This shaft drives two compressor pistons from a flywheel. Places are in mm behind the front face of the front bearing. That bearing, 30 × 72 × 19, sits at 0–19; another, 40 × 80 × 18, at 207–225. Two rods, 25 wide with 40 mm bores, share one pin of 39 mm throw, centred at 69 and 95. A 35 mm lip seal runs at 238–245. The flywheel hub spans 265–313; its 1:10 taper bore starts at 34 mm, takes an 8 × 7 × 32 key whose top lies 18.5 from the axis, and is drawn on by a washer and an M12 bolt. Two 25 mm thick counterweights, centred at 42 and 122, seat 27 from the axis, each on two M8 screws 30 apart. The shaft enters through a 152 mm bore. One rod pushes with 8.7 kN; torque peaks at 250 Nm. Yearly: 400.

The worst bending comes from the rear rod, 85.5 mm from one bearing's middle and 121 mm from the other's: 8.7 kN × 85.5 × 121 / 206.5 = 436 Nm. On the 40 mm pin that is 70 MPa, moderate for ductile iron. The shaft can therefore be sand cast, without a forging die.

The webs are 25 mm thick, like the weights, and have a milled heel with two M8 threads each. Separate weights keep the casting slim.

Journals, pin and taper are ground. Fillets of 2 mm at the pin and 3 mm at the webs ease the stress where sections change. Low 50 mm collars guide the rods sideways. The shaft ends 3 mm inside the hub's face, so the washer pulls the hub up the taper and never lands on the shaft. The keyway's floor is parallel to the axis, to suit a plain key.

CAD program (OpenSCAD, mm):

```openscad
// Crankshaft. z is its axis, toward the flywheel, and z = 0 lies 89 behind the front bearing's front face; names in _Y are places along z.

$fn = 96;
EPS = 0.01;

M8 = [8, 1.25];
M12 = [12, 1.75];
SIDES = [-1, 1];
STOCK = 2.5;
THROW = 39;
COVER_SPIGOT = 3;
COVER_Y = -92;
GASKET = 0.5;
// 6306 and 6208 on k5 seats; the outer rings slide in H7 bores, between cover and carrier
FRONT_BEARING = [30, 72, 19];
REAR_BEARING = [40, 80, 18];
REAR_Y = 118;
END_FLOAT = 0.5;
FRONT_Y = COVER_Y - GASKET + COVER_SPIGOT + END_FLOAT;
SEAL = [35, 52, 7];
CRANKPIN_D = 40;
CRANKPIN_Y = [-33, 19];
CRANKPIN_FILLET = 2;
COLLAR_D = 50;
COLLAR_T = 1.5;
WEB_T = 25;
WEB_R = 27;
WEB_TAP = 19;
SHOULDER_D = [38, 47];
JOURNAL_FILLET = 1;
WEB_FILLET = 3;
WEIGHT_SCREW_X = 15;
// the flywheel's seat
TAPER = 1 / 10;
TAPER_Y = 166;
HUB_Y = 176;
HUB_L = 48;
DRAW_UP = 3;
SHAFT_TAP = 27;
// DIN 6885, parallel to the axis
KEY = [8, 7, 32];
KEY_FLOOR = 11.5;
SHAFT_END = HUB_Y + HUB_L - DRAW_UP;

function unit(v) = v / norm(v);

// Arc of radius r in the right-angled corner p, between its neighbours a and b.
function corner(a, p, b, r) =
    let (u = unit(a - p), v = unit(b - p), c = p + r * (u + v))
    [for (i = [0 : $fn / 4]) let (t = 360 * i / $fn) c - r * (v * cos(t) + u * sin(t))];

// Corners [r, z]; a third number is the corner's radius.
module turned(profile) {
    points = [for (p = profile) [p[0], p[1]]];
    rotate_extrude()
        polygon([
            for (i = [0 : len(profile) - 1])
                each len(profile[i]) > 2
                    ? corner(points[i - 1], points[i], points[i + 1], profile[i][2])
                    : [points[i]]
        ]);
}

REAR_END = REAR_Y + REAR_BEARING[2];

function taper_r(y) = (SEAL[0] - TAPER * (y - TAPER_Y)) / 2 - 0.01;

WEB_Y = [CRANKPIN_Y[0] - COLLAR_T - WEB_T, CRANKPIN_Y[1] + COLLAR_T];  // the front face of each web
WEB_BACK = WEB_Y[1] + WEB_T;
FRONT_END = FRONT_Y + FRONT_BEARING[2];
KEY_Y = (HUB_Y + SHAFT_END) / 2;
FRONT_JOURNAL = FRONT_BEARING[0] / 2 + 0.005;
REAR_JOURNAL = REAR_BEARING[0] / 2 + 0.005;
CRANKPIN_R = CRANKPIN_D / 2 - 0.03;
FRONT_PROFILE = [
    [FRONT_JOURNAL - 0.5, FRONT_Y],
    [FRONT_JOURNAL, FRONT_Y + 1.5],
    [FRONT_JOURNAL, FRONT_END, JOURNAL_FILLET],
    [SHOULDER_D[0] / 2, FRONT_END],
    [SHOULDER_D[0] / 2, WEB_Y[0], WEB_FILLET],
    [WEB_R - 0.2, WEB_Y[0]]
];
REAR_PROFILE = [
    [taper_r(SHAFT_END) - 1, SHAFT_END],
    [taper_r(SHAFT_END - 1), SHAFT_END - 1],
    [taper_r(TAPER_Y), TAPER_Y],
    [taper_r(TAPER_Y), REAR_END + 8],  // the seal's track is under the bearing's bore
    [REAR_JOURNAL, REAR_END],
    [REAR_JOURNAL, REAR_Y, JOURNAL_FILLET],
    [SHOULDER_D[1] / 2, REAR_Y],
    [SHOULDER_D[1] / 2, WEB_BACK, WEB_FILLET],
    [WEB_R - 0.2, WEB_BACK]
];
CRANKPIN_PROFILE = [
    [COLLAR_D / 2, CRANKPIN_Y[0]],
    for (y = CRANKPIN_Y) [CRANKPIN_R, y, CRANKPIN_FILLET],
    [COLLAR_D / 2, CRANKPIN_Y[1]]
];
WEIGHT_SCREWS = [for (y = WEB_Y, s = SIDES) [s * WEIGHT_SCREW_X, y + WEB_T / 2]];

// As cast, with stock and draft on the heel that takes the weight.
module cast_web() {
    heel = -WEB_R - STOCK;
    linear_extrude(WEB_T)
        hull() {
            offset(r = 5) offset(delta = -5)
                polygon([[-WEB_R, heel + 0.7], [0, heel], [WEB_R, heel + 0.7], [WEB_R, THROW], [-WEB_R, THROW]]);
            translate([0, THROW]) circle(WEB_R);
        }
}

module web() {
    difference() {
        cast_web();
        translate([-2 * WEB_R, -2 * WEB_R, -EPS])
            cube([4 * WEB_R, WEB_R, WEB_T + 2 * EPS]);
    }
}

// The ends reach into the webs by EPS.
module crankpin() {
    turned([
        [0, WEB_Y[0] + WEB_T - EPS],
        [COLLAR_D / 2, WEB_Y[0] + WEB_T - EPS],
        each CRANKPIN_PROFILE,
        [COLLAR_D / 2, WEB_Y[1] + EPS],
        [0, WEB_Y[1] + EPS]
    ]);
}

module keyway() {
    translate([0, -KEY_FLOOR, KEY_Y])
        rotate([90, 0, 0])
            linear_extrude(KEY[1])
                hull()
                    for (s = SIDES)
                        translate([0, s * (KEY[2] - KEY[0]) / 2]) circle(d = KEY[0]);
}

// Down from z = 0; both depths are measured from there.
module cbore_hole(d, cbore_d, cbore_depth, depth) {
    translate([0, 0, -depth]) cylinder(d = d, h = depth + EPS);
    translate([0, 0, -cbore_depth]) cylinder(d = cbore_d, h = cbore_depth + EPS);
}

module crank() {
    for (y = WEB_Y)
        translate([0, 0, y]) web();
    translate([0, THROW, 0]) crankpin();
    turned([[0, FRONT_Y], each FRONT_PROFILE, [0, WEB_Y[0] + 1]]);
    turned([[0, SHAFT_END], each REAR_PROFILE, [0, WEB_BACK - 1]]);
}

difference() {
    crank();
    for (p = WEIGHT_SCREWS)
        translate([p[0], -WEB_R, p[1]])
            rotate([90, 0, 0])
                cbore_hole(6.8, M8[0], WEB_TAP, WEB_TAP + 4);
    translate([0, 0, SHAFT_END])
        cbore_hole(10.2, M12[0], SHAFT_TAP, SHAFT_TAP + 5);
    keyway();
}
```
